Needed: the carrier for four lifting magnets at the bottom of a robot gripper. It hangs on four guide rods and floats up and down. Positions are in mm from the gripper's axis.

- Rods: ends 25 across with M10 threads, at (±70.7, ±70.7), bearing on the carrier's top.
- Magnets: 80 across, flat-backed, each with one central M10 thread 18 deep, at (±42.4, ±42.4), under the carrier. They are changed from above.
- Four M10 cap screws higher up in the gripper, at (±72, 0) and (0, ±72), must be reached from below with everything in place. Their heads are 16 across.
- Load: up to 1,800 N on each magnet.
- The carrier's weight comes off the payload.
- Scale and sparks; 4,000 a year.

A flat block with holes is all this needs, so it is sawn from 6061 tooling plate, whose faces are already flat, and drilled on the mill. Aluminium keeps it to about 2.6 kg.

It measures 200 x 200 mm, which covers the magnets and leaves about 29 mm from rod centre to edge. The thickness is 25 mm. The rods' screws come from below, and each lies right over a magnet's rim, so the heads are sunk 11 mm and the magnets sit flat. That leaves 14 mm under each head. Bending is slight: 1,800 x 40 / (80 x 25² / 6) = 9 MPa.

The magnets' screws pass through plain 11 mm holes from above.

Four 18 mm holes let the gripper's own screws and their driver through. They fall in the gaps between the magnets, with nearly 3 mm to spare. The surface stays bare, since 6061 resists damp by itself.

The saw leaves the outer edges and corners sharp, and hands reach round them when a magnet is changed. So the mill cuts a 1 mm chamfer all round, along the rims of both faces and down the four corners.

The part in CadQuery (millimetres):

```python
"""Magnet plate. z runs down from the robot's tool flange: the plate's top is at 404, and its underside, where the magnets sit, at 429."""

import math
import cadquery as cq


def polar(radius, angle):
    return radius * math.cos(math.radians(angle)), radius * math.sin(math.radians(angle))


def ring(circle, count, first=0):
    return [polar(circle / 2, first + 360 * k / count) for k in range(count)]


CLEAR = {4: 4.5, 5: 5.5, 6: 6.6, 8: 9, 10: 11, 12: 13.5, 16: 17.5, 20: 24}
COUNTERBORE = {5.5: 10, 6.6: 11, 9: 14, 11: 17, 13.5: 20, 17.5: 26, 24: 25}

MAGNET_PLATE_TOP = 404
MAGNET_TOP = 429
GRIPPER_CIRCLE = (144, 4)
DRIVER_WAY = 18
GRIPPER_SPOTS = ring(*GRIPPER_CIRCLE)
GUIDE_SPOTS = ring(200, 4, 45)
MAGNET_SPOTS = ring(120, 4, 45)
MAGNET_HALF = 100
MAGNET_PLATE_CHAMFER = 1  # on every outer edge, since hands reach round them

plate = (
    cq.Workplane("XY", origin=(0, 0, MAGNET_PLATE_TOP))
    .box(2 * MAGNET_HALF, 2 * MAGNET_HALF, MAGNET_TOP - MAGNET_PLATE_TOP, centered=(True, True, False))
    .edges()
    .chamfer(MAGNET_PLATE_CHAMFER)  # before the holes, so that it takes the outer edges only
)

# rod screws
plate = (
    plate.faces(">Z")
    .workplane(origin=(0, 0, MAGNET_TOP))
    .pushPoints(GUIDE_SPOTS)
    .cboreHole(CLEAR[10], COUNTERBORE[CLEAR[10]], 11)
)

# magnet screws
plate = (
    plate.faces(">Z")
    .workplane(origin=(0, 0, MAGNET_TOP))
    .pushPoints(MAGNET_SPOTS)
    .hole(CLEAR[10])
)

# driver ways
plate = (
    plate.faces(">Z")
    .workplane(origin=(0, 0, MAGNET_TOP))
    .pushPoints(GRIPPER_SPOTS)
    .hole(DRIVER_WAY)
)

result = plate
```
